This cover closes the lower outside of a side wall on a hospital machine, indoors, and hides cables that run down beside a lifting column. Heights are from the floor, depths from the column's front face. It lies against a front post with its slot at depth 120, a rear post with its slot at 780 and its back at 800, and a cross rung with its slot at height 730. All slots take M5 nuts. The base's top is at 148 and the next cover starts at 751. The cables lie at depths 68 to 93; limit switches stand out through the cover's plane as far back as 32. A brace fitting is screwed through the cover into the rear post, by an M6 at height 611. People may lean on it. Ten a year, the same for left and right.

A flat sheet does this without a single fold, so one laser-cut blank serves both sides. I use 2 mm 5052, powder coated.

It measures 755 x 601 mm. The front edge is at depth 45: ahead of the cables, and 13 mm behind the switches. The rear edge is flush with the post. A 1 mm gap at the bottom and another at the top keep it off the base and the next cover.

Eight 5.5 mm holes take M5 screws into slot nuts: three up each post, at heights 169, 330 and 730, and two more along the rung at depths 395 and 645, so the top edge lies flat where the next cover meets it. One 6.6 mm hole at height 611 lets the brace's screw through to the rear post, with the sheet clamped between fitting and post.

The part in CadQuery (millimetres):

```python
"""Outer panel low."""

import cadquery as cq

CLEAR = {3: 3.4, 4: 4.5, 5: 5.5, 6: 6.6, 8: 9}
CELL = 40
BASE_BOTTOM, RAIL_W, RAIL_H, RAIL_INNER = 25, 105, 120, 940
BASE_REAR = 800
RAIL_X, RAIL_SLOT = RAIL_INNER + RAIL_W / 2, (RAIL_W - CELL) / 2
BASE_TOP = BASE_BOTTOM + RAIL_H
SHEET = 2
WING_SHEET = 3
WING_TOP = BASE_TOP + WING_SHEET
COLUMN_X = 500
COLUMN_D = 100
FRAME_HALF, SEAM = 1.5 * CELL, 1
FRONT_POST_Y, REAR_POST_Y = COLUMN_D + CELL / 2, BASE_REAR - CELL / 2
WALL_OUT = COLUMN_X + FRAME_HALF + SHEET
SIDE_SEAMS = (WING_TOP, 750)
RUNG_Z = SIDE_SEAMS[1] - CELL / 2
RUNG_SCREW_YS = (395, 645)
OUTER_FRONT, PANEL_EDGE, PANEL_MID_Z = 45, 20, 330
CONNECTOR_SCREW = 43
BRACE_TOE = RAIL_X + RAIL_SLOT - CONNECTOR_SCREW
BRACE_RUN = BRACE_TOE - WALL_OUT
BRACE_HEAD = WING_TOP + BRACE_RUN

bottom, top = SIDE_SEAMS[0] + SEAM, SIDE_SEAMS[1]
screws = [(y, z) for y in (FRONT_POST_Y, REAR_POST_Y) for z in (bottom + PANEL_EDGE, PANEL_MID_Z, RUNG_Z)]
screws += [(y, RUNG_Z) for y in RUNG_SCREW_YS]

# The panel's outline and holes, from its own lower corner.
result = (
    cq.Workplane("XY")
    .rect(BASE_REAR - OUTER_FRONT, top - bottom, centered=False)
    .pushPoints([(y - OUTER_FRONT, z - bottom) for y, z in screws])
    .circle(CLEAR[5] / 2)
    .pushPoints([(REAR_POST_Y - OUTER_FRONT, BRACE_HEAD + CONNECTOR_SCREW - bottom)])
    .circle(CLEAR[6] / 2)
    .extrude(SHEET)
)
```
